A robot's gripper hangs on four steel tapes, 16 × 0.1 mm, and each needs an end fitting. The tape comes straight down and must be gripped, under a 34 × 14 mm clamping plate with two M4 screws 22 mm apart, exactly in line with an M6 levelling screw that enters from below. Take that screw's axis as the datum. A 5 mm guide pin, 16 mm along the tape's width, has to be fixed in the fitting so that it can't turn. A flush inductive sensor, 5 mm across, looks up at the fitting's underside 16 mm the other way and needs metal over it. At the top of its travel the fitting enters an opening of 36 × 56 mm, centred on the tape. The pull is up to 290 N. 4,000 a year, indoors.

Gripped off the screw's line, the tape would tilt the fitting, so the clamping face has to pass through the screw's axis. That gives an L: a foot 16 mm wide and 21 mm high, with an 8 mm upright on one half, rising to 38 mm. The same section runs the whole way, so I have it extruded in 6063-T6 and saw off 42 mm slices, which are tapped and reamed in a jig.

The foot has an M6 hole 18 mm deep and, 16 mm away, a 4.98 mm hole for the pressed pin. It reaches 21 mm each way, so it covers the sensor with 2.5 mm to spare. With the clamp fitted, it still passes the opening.

Two M4 threads in the upright press the plate on the tape. At 2 kN each and a friction of 0.15, one face of the tape alone holds 600 N.

CAD program (build123d, mm):

```python
"""Tape shackle. The tape is clamped in line with the levelling screw."""

from build123d import *

SHACKLE = (16, 42, 38)
SHACKLE_FOOT = 21
SHACKLE_PIN = (5, 50)
SHACKLE_PIN_AT = (0, 16)
SHACKLE_PIN_IN = 13
CLAMP_SCREWS = [(-11, 0), (11, 0)]
CLAMP_Z = 30
HIGH = (Align.CENTER, Align.CENTER, Align.MAX)


def around(centre, points):
    return [(centre[0] + x, centre[1] + y) for x, y in points]


def holes(plane, points, d, depth, sunk=0, back=False, pointed=False):
    """Holes that go in against the plane's normal, or along it if back; sunk: the size of a countersunk screw."""
    with Locations(*[plane.location * Pos(x, y) * Rot(180 * back, 0, 0) for x, y in points]):
        Cylinder(d / 2, depth, align=HIGH, mode=Mode.SUBTRACT)
        if pointed:
            with Locations((0, 0, -depth)):
                Cone(0, d / 2, 0.3 * d, align=HIGH, mode=Mode.SUBTRACT)
        if sunk:
            Cone(d / 2, 1.12 * sunk, 1.12 * sunk - d / 2, align=HIGH, mode=Mode.SUBTRACT)


def outline(points):
    """A sketch through corners (x, y), or (x, y, radius) where one is rounded."""
    if sum(a[0] * b[1] - a[1] * b[0] for a, b in zip(points, points[1:] + points[:1])) < 0:
        points = points[::-1]
    with BuildSketch() as sketch:
        Polygon(*[p[:2] for p in points], align=None)
        for x, y, radius in (p for p in points if len(p) == 3):
            fillet(sketch.vertices().sort_by_distance((x, y, 0))[0], radius)
    return sketch.sketch


SHACKLE_SECTION = [(-SHACKLE[0] / 2, 0, 1), (SHACKLE[0] / 2, 0, 1), (SHACKLE[0] / 2, SHACKLE_FOOT, 1), (0, SHACKLE_FOOT, 1), (0, SHACKLE[2], 1), (-SHACKLE[0] / 2, SHACKLE[2], 5)]

with BuildPart() as shackle:
    with BuildSketch(Plane.XZ):
        add(outline(SHACKLE_SECTION))
    extrude(amount=SHACKLE[1] / 2, both=True)
    holes(Plane.XY, [(0, 0)], 6, 18, back=True)
    holes(Plane.XY, [SHACKLE_PIN_AT], SHACKLE_PIN[0] - 0.02, SHACKLE_PIN_IN + 2, back=True, pointed=True)
    holes(Plane.YZ, around((0, CLAMP_Z), CLAMP_SCREWS), 4, SHACKLE[0] / 2)

result = shackle.part
```
